Two of these plates form the walls of a grapple tine, a box with the tine's cylinder inside. Sizes are from the hinge axis, with the tine open: out, then up.
- Hinge: a cross tube of 38 mm outside diameter, welded in.
- Cylinder's rod pin: 22 mm, at (261, 23). It puts 12.6 kN on each plate, through a welded boss as well.
- Shell below, whose upper face has corners at (32, −13), (267, 0), (344, −54) and (389, −193).
- Folded back above, whose outer face has corners at (104, 138), (202, 121) and (311, 55).
- Digging tip: a 10 mm plate whose top edge lies at −192, from 389 to 399 out. From its point, at −258, it passes up to 3.5 kN into each plate.
- Tip doubler: a 6 mm plate welded all round inside the last fold of the 4 mm shell. It is 118 mm wide at the fold and reaches up to −154.
- The cylinder's fixed eye, 42 mm in diameter at (41, 58), is as wide as the box and must stay clear.
- The upper inner edge lands on a stop.

800 a year; mud and knocks.

One laser-cut profile of 5 mm S355 ties hinge, rod pin, shell and tip together, and serves on both sides of the tine.

Round the hinge tube the plate keeps a 15 mm rim, above and behind. The lower edge follows the shell, with rounded corners to suit its folds, and the shell's end butts against a small step. Between its upper inner corner and the hinge, a throat of 30 mm radius passes the cylinder's eye by about 6 mm; a round corner also suits the most bent part of the plate.

The upper edge lies 2 mm under the back's outer face, which leaves a corner for the weld. Beyond the back, the plate runs on as a curved rib. It is about 47 mm deep at its crest, where 3.5 kN × 125 mm / (5 × 47² / 6) gives 238 MPa, and tapers to 19 mm where it meets the tip. There the rib alone is too shallow, and the 4 mm shell too thin. The 6 mm doubler inside the shell's last fold carries the bending with the shell, up to where the ribs are deep: 7 kN from both plates × 66 mm / (118 × 10² / 6) gives 235 MPa.

The rib is bent hardest at the shell's fold above, at (344, −54), where it is 52 mm deep. Alone it would bear 3.5 kN × 220 mm / (5 × 52² / 6) = 342 MPa, close to the steel's yield of 355 MPa. With a 50 mm strip of the shell as its flange, that falls to about 200 MPa, so the weld between them matters.

The rod-pin hole is reamed through the welded tine.

CAD program (CadQuery, mm):

```python
"""Side plate, with its origin on the hinge axis; the constants give places in the whole grapple, as (radius, height), and from_hinge converts them. The lower edge lies on the shell, whose end butts against a step in it; past the back it runs on as a curved rib."""

from math import cos, radians, sin
import cadquery as cq

def step(point, length, angle):
    """The point that lies length away at that angle."""
    return point[0] + length * cos(radians(angle)), point[1] + length * sin(radians(angle))


def corners(start, facets):
    """The corners of a folded plate's outer face, seen from the side."""
    points = [start]
    for length, slope, _ in facets:
        points.append(step(points[-1], length, slope))
    return points


OPENING = 1050
HINGE = (136, 258)
BASE_PIN = (177, 316)
RAM_LENGTH, RAM_SLOPE = 223, -9  # between the eyes, with the tine open
ROD_PIN = step(BASE_PIN, RAM_LENGTH, RAM_SLOPE)
EDGE = 0.5
SLIP = 0.4  # play of the hinge tube in its cut hole, on the diameter
TINE_HALF, SIDE_T = 67, 5
TINE_INSIDE = TINE_HALF - SIDE_T
SKIN_T = 4
SHELL_BEND_R = 12  # wear plate takes three thicknesses
SHELL_FACETS = [(235, 3, 188), (94, -35, 179), (146, -72, TINE_HALF), (61, -90, 6)]
SHELL_END = (OPENING / 2, 4)
SHELL = corners(tuple(e - c for e, c in zip(SHELL_END, corners((0, 0), SHELL_FACETS)[-1])), SHELL_FACETS)
BACK_FACETS = [(100, -10, TINE_INSIDE), (127, -31, TINE_INSIDE), (100, -71, TINE_INSIDE)]
BACK = corners((240, 396), BACK_FACETS)
BACK_PROUD = 2  # over the side plates, for the corner weld
RIB_CREST, RIB_END = (555, 125), (544, 66)
RIB_RADII = (240, 120)
ROOT_R, HEEL_DROP = 34, 26  # a rim of 15 over and behind the hinge boss; under it the edge runs into the shell without a notch
THROAT, THROAT_R = (204, 286), 30  # clears the cylinder's base eye
TOE = step(SHELL[3], (RIB_END[1] - SHELL[3][1]) / sin(radians(SHELL_FACETS[2][1])), SHELL_FACETS[2][1])  # where the tip butts under the ribs
PIN_D = 22
BOSS_D = 38


def from_hinge(*points):
    return [(r - HINGE[0], z - HINGE[1]) for r, z in points]


ridge = from_hinge(*[(r, z - BACK_PROUD) for r, z in BACK[:3]])
sole = from_hinge(*SHELL[:3], TOE)
crest, end, throat, butt = from_hinge(RIB_CREST, RIB_END, THROAT, step(SHELL[0], SKIN_T, SHELL_FACETS[0][1] - 90))
heel = (0, -HEEL_DROP)
rod_pin = from_hinge(ROD_PIN)[0]

plate = (
    cq.Workplane("XY")
    .moveTo(0, ROOT_R)
    .threePointArc((-ROOT_R, 0), heel)
    .polyline([butt, *sole, end], includeCurrent=True)
    .radiusArc(crest, -RIB_RADII[1])
    .radiusArc(ridge[2], -RIB_RADII[0])
    .polyline([ridge[1], ridge[0], throat], includeCurrent=True)
    .close()
    .moveTo(0, 0)
    .circle((BOSS_D + SLIP) / 2)
    .extrude(SIDE_T)
)

# bends of the shell, then the throat
plate = (
    plate.edges("|Z")
    .edges(
        cq.selectors.BoxSelector(
            (sole[1][0] - 1, sole[2][1] - 1, 0),
            (sole[2][0] + 1, sole[1][1] + 1, SIDE_T),
        )
    )
    .fillet(SHELL_BEND_R + SKIN_T)
)
plate = (
    plate.edges("|Z")
    .edges(cq.selectors.NearestToPointSelector((*throat, SIDE_T / 2)))
    .fillet(THROAT_R)
)

# rod pin hole, countersunk from below
plate = (
    plate.faces("<Z")
    .workplane(origin=(*rod_pin, 0))
    .cskHole(PIN_D, PIN_D + 2 * EDGE, 90)
)

result = plate
```
